Current enters a 30 A breaker pole through a conductor between the supply wire's clamp and the trip coil. With x forward from the rail's face and y from the rail's middle toward the wire's end, an M5 screw at y = 36.5 presses on its front at x = 24.1, while a steel cage squeezes a copper wire of up to 25 mm² against its back with about 3.5 kN; the coil's 2.5 mm wire is welded to the same front face from y = 23.5 to 28.7, its centre 4.6 mm off the mid-plane. The case offers side seats 15 mm apart between y = 23.4 and 29.6, and two ribs 6.2 mm apart at x = 28.2 to 29.6, y = 41.9 to 45, which must hold it against the screwdriver's thrust; 300,000 pieces a year are planned.

This strap is both conductor and anvil for the clamp. I stamp it from 1.2 mm copper, 9 mm wide, and silver-plate it so that the clamped joint keeps a low resistance. The section is 9 x 1.2 = 10.8 mm², so 30 A give 2.8 A/mm².

The screw's tip and the wire press on opposite faces, so the 3.5 kN passes straight through the copper. The screwdriver's thrust and torque reach the case, and the strap is held at both ends against the thrust.

At the outer end it bends forward into a lip, with an inside radius of one thickness. The lip narrows to 6 mm to pass between the ribs. Its 9 mm head then hangs in front of them, with 1.4 mm of hold on each side. A small lozenge hole lies in the neck.

At the inner end the strap widens to 14.6 mm. These lugs sit in the case and also carry the weld: the coil's wire reaches 5.85 mm from the mid-plane, beyond the edge of a 9 mm strip.

The model, in build123d:

```python
"""Line strap."""

from build123d import *

PITCH = 17.8
WALL = 1.4
PLAY = 0.1
SIDE = PITCH / 2
ROOM = SIDE - WALL
STRAP_X = 23.5
STRAP_T = 1.2
STRAP_W = 9
BEND_R = 1.2
STRAP_FACE = STRAP_X + STRAP_T / 2
LUG_W = 2 * (ROOM - 2 * PLAY)
STRAP_LIP, LIP_HOLE, LIP_HOLE_R = (31.1, 42.6), 28, 1.4  # the hole keeps clear of the bend
LIP_EYE = [(LIP_HOLE_R * x, LIP_HOLE_R * y, 0.6) for x, y in ((1, 0), (0, 1), (-1, 0), (0, -1))]
LIP_NECK, LIP_NECK_W = (25.9, 29.6), 6  # the head beyond it hangs on ribs, which take the screwdriver's thrust
LINE_LUGS = (23.5, 29.5)
LINE_STRAP = [STRAP_LIP, (STRAP_X, STRAP_LIP[1]), (STRAP_X, LINE_LUGS[0])]
CUT = Mode.SUBTRACT


def field(x0, x1, y0, y1, radius=0, mode=Mode.ADD):
    """Sketches a rectangle by its edges."""
    outline([(x0, y0, radius), (x1, y0, radius), (x1, y1, radius), (x0, y1, radius)], mode)


def outline(corners, mode=Mode.ADD):
    """Sketches a polygon; a third number rounds that corner."""
    face = Face(Wire.make_polygon([corner[:2] for corner in map(tuple, corners)]))
    for x, y, *radius in corners:
        if any(radius):
            face = face.fillet_2d(radius[0], [face.vertices().sort_by_distance((x, y))[0]])
    add(face if face.normal_at().Z > 0 else -face, mode=mode)


def block(x0, x1, y0, y1, z0, z1, mode=Mode.ADD):
    low = Vector(min(x0, x1), min(y0, y1), min(z0, z1))
    add(Solid.make_box(abs(x1 - x0), abs(y1 - y0), abs(z1 - z0), Plane(low)), mode=mode)


def strip(path, thickness, width, radius=BEND_R):
    """A strip bent along its centre line."""
    with BuildSketch() as edge:
        with BuildLine():
            FilletPolyline(path, radius=radius + thickness / 2)
        trace(line_width=thickness)
    extrude(edge.sketch, width / 2, both=True)


def terminal_strap(path):
    strip(path, STRAP_T, STRAP_W)
    with BuildSketch(Plane.XZ.offset(-STRAP_LIP[1])) as punches:
        outline([(LIP_HOLE + x, y, radius) for x, y, radius in LIP_EYE])
        for s in (1, -1):
            field(*LIP_NECK, s * LIP_NECK_W / 2, s * STRAP_W)
    extrude(punches.sketch, STRAP_T / 2, both=True, mode=CUT)


with BuildPart() as strap:
    terminal_strap(LINE_STRAP)
    block(STRAP_FACE - STRAP_T, STRAP_FACE, *LINE_LUGS, -LUG_W / 2, LUG_W / 2)

result = strap.part
```
